Turned by a knob, this nut climbs a fixed stud and lifts the clamping bar of a pressure cooker. Heights are from the top of the hexagon nut below, with the bar fully raised.

- Stud: stainless, M12 × 1.75 left hand, tip at height 27.8, greased.
- The nut's lower end is at 12.25. Run down, it stops on the hexagon nut.
- It lifts a slide washer (bore 16, outside 30, underside at 35.9), then a thrust washer (bore 17) and the bar (hole 16.2, top at 43.8).
- The knob starts at 44.8. It has a square socket 17 deep, 12.5 wide at the mouth and 12.2 at the end, and is held by an M4 screw from above that reaches 6.4 into the nut.
- Load 6.6 kN upward; torque 6 N·m.
- 30,000 a year.

Brass C360 runs on stainless without seizing and cuts fast. The nut is turned and tapped from both ends, then the square is milled.

- **Barrel and flange.** The barrel is 20 mm across. A 26 mm flange, backed by a 45° cone, carries the slide washer at about 6,600/309 = 21 MPa. The 0.4 mm fillet at the post's root reaches 16.6 mm across; on a plain face the washer's 16 mm bore would ride on it, 0.14 mm off the flange. So the fillet is sunk into the flange's face, in a groove 0.4 mm deep and 16.8 mm across, and the washer lies flat.
- **Post.** At 15.8 mm it passes both washers and the bar with little play.
- **Square.** It is 12 mm across, with its corners left round by the post, and starts 0.3 mm below the knob.
- **Thread.** Run down, the nut takes in 27.8 mm of stud. The tap goes 30.5 deep, so the nut meets its stop before the thread ends.

The cost is a thin place. The tap's core hole, 33.2 deep, runs 1 mm into the square and leaves 0.9 mm of wall. I estimate 54 MPa there at 6 N·m and accept it. The M4 hole is tapped 9 mm deep.

The model, in CadQuery:

```python
"""Socket nut. Origin in the middle of its lower end, which is 12.25 above the hexagon nut when the bar is raised.

DOME_Z, DISC_TOP, NUT_Z, SOCKET_Z, BAR_TOP and KNOB_Z are heights from the rim of the pot.
"""

from math import radians, tan
import cadquery as cq

LID_T = 3.04
DOME_Z = 23
DISC_T = 6.35
DISC_TOP = DOME_Z + LID_T + DISC_T
STUD_D = 12
PITCH = 1.75
WASHER_T = 2.5
NUT_H = 10.8
TURNS = 7
STROKE = PITCH * TURNS
BAR_T = 3.42
BAR_TOP = 91
GUIDE_T = 1.52
NUT_Z = DISC_TOP + GUIDE_T + WASHER_T
THRUST_T = 3
SLIDE_T = 1.5
BARREL_D, FLANGE_D, FLANGE_H, POST_D, SQUARE, SQUARE_L = 20, 26, 4, 15.8, 12, 17
RELIEF_D, RELIEF = 16.8, 0.4  # groove in the flange's face, which sinks the post's fillet clear of the slide washer
SOCKET_TAP, SOCKET_CORE, SOCKET_DRILL, POST_TAP = 30.5, 10.2, 33.2, 9  # M12 from below, past the stud's tip with the knob run down; M4 from above
SOCKET_Z = NUT_Z + NUT_H + STROKE
BARREL_L = BAR_TOP - BAR_T - THRUST_T - SLIDE_T - SOCKET_Z
KNOB_Z = BAR_TOP + 1
SOCKET_L = KNOB_Z + SQUARE_L - SOCKET_Z
LEAD_IN = 0.2


def socket_body():
    barrel, flange, post, relief = BARREL_D / 2, FLANGE_D / 2, POST_D / 2, RELIEF_D / 2
    return (
        cq.Workplane("XZ")
        .polyline([(0, 0), (barrel - 0.5, 0), (barrel, 0.5), (barrel, BARREL_L - FLANGE_H - flange + barrel), (flange, BARREL_L - FLANGE_H), (flange, BARREL_L), (relief, BARREL_L), (relief, BARREL_L - RELIEF)])
        .lineTo(post + RELIEF, BARREL_L - RELIEF)
        .tangentArcPoint((-RELIEF, RELIEF))
        .lineTo(post, SOCKET_L - 0.5)
        .lineTo(post - 0.5, SOCKET_L)
        .lineTo(0, SOCKET_L)
        .close()
        .revolve(360, (0, 0), (0, 1))
    )


core = SOCKET_CORE / 2
bore = (
    cq.Workplane("XZ")
    .polyline([(0, 0), (STUD_D / 2 + LEAD_IN, 0), (STUD_D / 2, LEAD_IN), (STUD_D / 2, SOCKET_TAP), (core, SOCKET_TAP), (core, SOCKET_DRILL), (0, SOCKET_DRILL + core * tan(radians(20)))])
    .close()
    .revolve(360, (0, 0), (0, 1))
)
flats = (
    cq.Workplane("XY", origin=(0, 0, SOCKET_L))
    .circle(POST_D)
    .rect(SQUARE, SQUARE)
    .extrude(-SQUARE_L - 0.3)
)

nut = socket_body().cut(bore).cut(flats)
nut = nut.faces(">Z").workplane().cskHole(4, 4 + 2 * LEAD_IN, 90, POST_TAP)  # M4
nut = nut.faces(">Z").workplane().hole(3.3, SOCKET_L - SOCKET_DRILL)

result = nut
```
